Inside the lid of a test socket, a pad must push all 144 feet of a flat chip onto spring contacts, evenly on four sides. Datum: middle of the chip, at the top of the pressed feet; sizes in mm.

Each row of feet is 17.72 long and ends 11 out; the legs above the feet reach 10.7 out. The chip's body rises to 1.35. Guides at the corners leave 17.8 between them for each row, and should centre the pad too. The pad hangs on a 2 mm pin that runs left to right 5.35 up, held in lid walls 12.2 out on each side. The lid's ceiling is 3.95 up, with a deeper recess to 9.5 within 4.4 of the pin. The lid is still 1.4° open when the feet first meet the contacts.

Total push is 29 N, 45 N at worst, at up to 105 °C. Build 3,000 a year.

Only a narrow strip of each foot is free to press: from the leg at 10.7 mm to the toe at 11. Four blades do it, their inner edges 10.78 mm out at the tip. They are 17.7 mm long, so the 17.8 mm guides centre them.

To let the guides do that, the pad must float. Its two lugs have slots 2.5 mm long and 2.1 mm high for the 2 mm pin, and stop about 0.15 mm short of the lid's walls. The plate's top lies 0.4 mm under the ceiling, which allows 2° of rock, more than the 1.4° needed. The lugs sit at the ends, close to the walls that hold the pin, so the pin hardly bends.

The plate is 1.8 mm thick and clears the chip's body by 0.4 mm. Injection-moulded PPS-GF40 keeps it stiff when warm. All four blades are cut in one mould half, which keeps their edges in one plane.

The model, in FreeCAD:

```python
"""Pressure pad. Heights count from the top of the circuit board under the socket; the brief's datum, the top of the pressed feet, is at z = 7.25."""

import math

import FreeCAD as App
import Part
from FreeCAD import Vector

LEAD_T = 0.15
LEAD_Z = 7.1  # under the feet, latched, with the pins centred in their bores; loaded it lies 0.17 higher
BORE_D = 2.1
PLAY = 0.2
PAD_PIVOT = (0, 12.6)
DRAFT, CORNER_R = 1, 0.4
PAD_OUT, PAD_Z, PAD_TOP, BLADE_L, BLADE_IN = 11.6, 9, 10.8, 17.7, 10.75
PAD_LUG_IN, PAD_LUG_OUT, PAD_LUG_R = 9, 12.1, 2.3
PAD_SLOT = (BORE_D + 2 * PLAY, BORE_D)  # the pad floats on its pin, and the guides that centre the leads centre it too


def plate(length, width):
    """A box centred on the z axis, as thick as the pad."""
    return Part.makeBox(length, width, PAD_TOP - PAD_Z, Vector(-length / 2, -width / 2, PAD_Z))


def rectangle(x0, x1, y0, y1, z):
    """A rectangular wire at height z."""
    return Part.makePolygon([
        Vector(x0, y0, z), Vector(x1, y0, z), Vector(x1, y1, z), Vector(x0, y1, z), Vector(x0, y0, z)
    ])


origin, x_axis, z_axis = Vector(0, 0, 0), Vector(1, 0, 0), Vector(0, 0, 1)

pad = plate(2 * PAD_OUT, BLADE_L).multiFuse([
    plate(BLADE_L, 2 * PAD_OUT),
    plate(2 * PAD_LUG_OUT, 2 * PAD_LUG_R),
]).removeSplitter()

# Four blades press the lead feet of JEDEC MS-026 BFB and clear its body
blade_end = LEAD_Z + LEAD_T
inset = (PAD_Z - blade_end) * math.tan(math.radians(DRAFT))
blade = Part.makeLoft([
    rectangle(BLADE_IN, PAD_OUT, -BLADE_L / 2, BLADE_L / 2, PAD_Z),
    rectangle(BLADE_IN + inset, PAD_OUT - inset, -BLADE_L / 2 + inset, BLADE_L / 2 - inset, blade_end),
], True, True)
blades = [blade.rotated(origin, z_axis, angle) for angle in (0, 90, 180, 270)]

# The wedge narrows along y, so it is turned upright
lug_top = PAD_PIVOT[1] + PAD_LUG_R
inset = (lug_top - PAD_TOP) * math.tan(math.radians(DRAFT))
lug = Part.makeWedge(
    PAD_LUG_IN, PAD_TOP, -PAD_LUG_R, -PAD_LUG_R + inset, PAD_LUG_IN + inset,
    PAD_LUG_OUT, lug_top, PAD_LUG_R, PAD_LUG_R - inset, PAD_LUG_OUT - inset,
).rotated(origin, x_axis, 90)
lugs = [lug, lug.rotated(origin, z_axis, 180)]

pad = pad.multiFuse(blades + lugs).removeSplitter()

# The top edges of the lugs that run along x
edges = [
    e for e in pad.Edges
    if abs(e.CenterOfMass.z - lug_top) < 1e-4 and abs(e.CenterOfMass.y) > PAD_LUG_R / 2
]
pad = pad.makeFillet(PAD_LUG_R - CORNER_R, edges)

y, z = PAD_PIVOT
r = PAD_SLOT[1] / 2
c = PAD_SLOT[0] / 2 - r
x = -PAD_LUG_OUT
slot = Part.Wire([
    Part.LineSegment(Vector(x, y - c, z - r), Vector(x, y + c, z - r)).toShape(),
    Part.Arc(Vector(x, y + c, z - r), Vector(x, y + c + r, z), Vector(x, y + c, z + r)).toShape(),
    Part.LineSegment(Vector(x, y + c, z + r), Vector(x, y - c, z + r)).toShape(),
    Part.Arc(Vector(x, y - c, z + r), Vector(x, y - c - r, z), Vector(x, y - c, z - r)).toShape(),
])
pad = pad.cut(Part.Face(slot).extrude(Vector(2 * PAD_LUG_OUT, 0, 0)))

result = pad.removeSplitter()
Part.show(result)
```
